In each joint of a robot arm two magnetic encoder readers are stacked, and this piece holds them apart so that each faces its own magnet ring; the rings' middles are 5.71 mm apart and each reader is 4.5 mm thick. Measured from the M2 screw that clamps the stack, two 2 mm dowels stand 5.25 mm to either side and locate the readers themselves, whose bodies are 16 mm wide and end 2.5 mm behind the screw, where their leads come out. The piece sits in a dry, closed housing, must not disturb the magnetic field, and is needed 9,000 times a year.

Thickness is the one size that works here: 5.71 − 4.5 = 1.21 mm. A flat piece of sheet does the job, laser-cut from 5052 aluminium, which is not magnetic, and tumbled to take off burrs that would tilt a reader.

The outline is 5 by 16 mm with 1 mm corners. It matches the readers' width and ends level with their backs, so the leads are free. All three holes are 2.4 mm. The dowels already locate the readers, so the spacer needs no close fit and the cut holes need no reaming.

The model, in build123d:

```python
"""Reader spacer."""

from build123d import *

CLEAR = {2: 2.4, 2.5: 2.9, 3: 3.4, 4: 4.5, 8: 9}
DOWEL = 2
ENCODER_WIDTH = 4.5
RING_GAP = 1.21
READER = (8, 16, 4.5)
READER_HOLES = 10.5
READER_PITCH = ENCODER_WIDTH + RING_GAP
READER_EDGE = 2.5

with BuildPart() as spacer:
    with BuildSketch():
        RectangleRounded(2 * READER_EDGE, READER[1], 1)
        Circle(CLEAR[2] / 2, mode=Mode.SUBTRACT)
        with GridLocations(0, READER_HOLES, 1, 2):
            Circle(CLEAR[DOWEL] / 2, mode=Mode.SUBTRACT)
    extrude(amount=READER_PITCH - READER[2])

result = spacer.part
```
